- A lid that keeps a pump evacuated from the works to the customer, who then discards it.
- Datum: the sealing face and its axis.
- Opposite: a CF160 flange to ISO 3669, 203 mm outside, with 20 M8 bolts on 181 mm, the first 9° from the cross axis.
- Between them: a copper gasket, 171.25 x 152.6 x 2 mm, centred on the sealing face. The knife is 166.1 mm across, 0.65 mm under the face.
- In the centre: a copper tube, 16 mm outside, brazed in; the pump is emptied through it.
- Loads: 1 bar from outside, and 200 to 290 N per mm of knife.
- Baked once, at up to 250 °C.
- 200 a year, as cheap as a sound seal allows.

This lid is used once, so I make it as thin as the loads allow: a 5 mm laser-cut disc of 304L, about 1.2 kg when finished. A full 22 mm flange would weigh over 5 kg.

Atmosphere is the easy load. Supported at the knife, a solid disc sees 1.24 x 0.1 x 83²/5² = 34 MPa at its centre, and the tube's hole about doubles that.

The knife is harder on it. Half the gasket is 1 mm thick, so the groove around the knife is only 1.1 mm deep and leaves 3.9 mm of metal. I estimate that it hinges at about 350 N per mm of seal at 250 °C, against 290 needed; this is to be tested. Inside 146 mm the disc keeps its full thickness.

Face, knife and tube seat are turned in one chucking, so they are concentric. The seat is 16.1 mm, which leaves 0.05 mm all round for the braze. Twenty 8.4 mm holes take the bolts.

CAD program (OpenSCAD, mm):

```openscad
// Blank flange.

$fn = 360;

BRAZE_PLAY = 0.1;

// CF160
CF160_D = 203;
CF160_HOLES = 20;
CF160_HOLE = 8.4;
CF160_CIRCLE = 181;
CF160_START = 9;
CF160_RECESS = 171.4;
CF160_KNIFE = 166.1;

KNIFE_DEPTH = 0.65;
KNIFE_ANGLE = 20;
KNIFE_BACK = 0.3;
KNIFE_SLOPE = tan(KNIFE_ANGLE);
BLANK_T = 5;
BLANK_LAND = 146;
BLANK_GROOVE = 1.1;  // the blank's groove only just clears the gasket, and leaves 3.9 to carry the bolts' load
PINCH_D = 16;
eps = 0.01;

// A solid about z from its corners: [diameter, height].
module turned(profile) {
    rotate_extrude()
        polygon([for (p = profile) [p[0] / 2, p[1]]]);
}

function flank_diameter(knife, depth) = knife + 2 * (depth - KNIFE_DEPTH) / KNIFE_SLOPE;

module bolt_circle() {
    for (i = [0 : CF160_HOLES - 1])
        rotate([0, 0, CF160_START + i * 360 / CF160_HOLES])
            translate([CF160_CIRCLE / 2, 0, 0])
                children();
}

bore = PINCH_D + BRAZE_PLAY;
d = CF160_D;
wall = CF160_RECESS;
knife = CF160_KNIFE;

difference() {
    turned([
        [wall, 0],
        [wall, BLANK_GROOVE],
        [flank_diameter(knife, BLANK_GROOVE), BLANK_GROOVE],
        [knife, KNIFE_DEPTH],
        [knife - 2 * KNIFE_BACK, BLANK_GROOVE],
        [BLANK_LAND + 2 * BLANK_GROOVE / KNIFE_SLOPE, BLANK_GROOVE],
        [BLANK_LAND, 0],
        [bore, 0],
        [bore, BLANK_T],
        [d, BLANK_T],
        [d, 0]
    ]);
    bolt_circle()
        translate([0, 0, -eps])
            cylinder(d = CF160_HOLE, h = BLANK_T + 2 * eps);
}
```
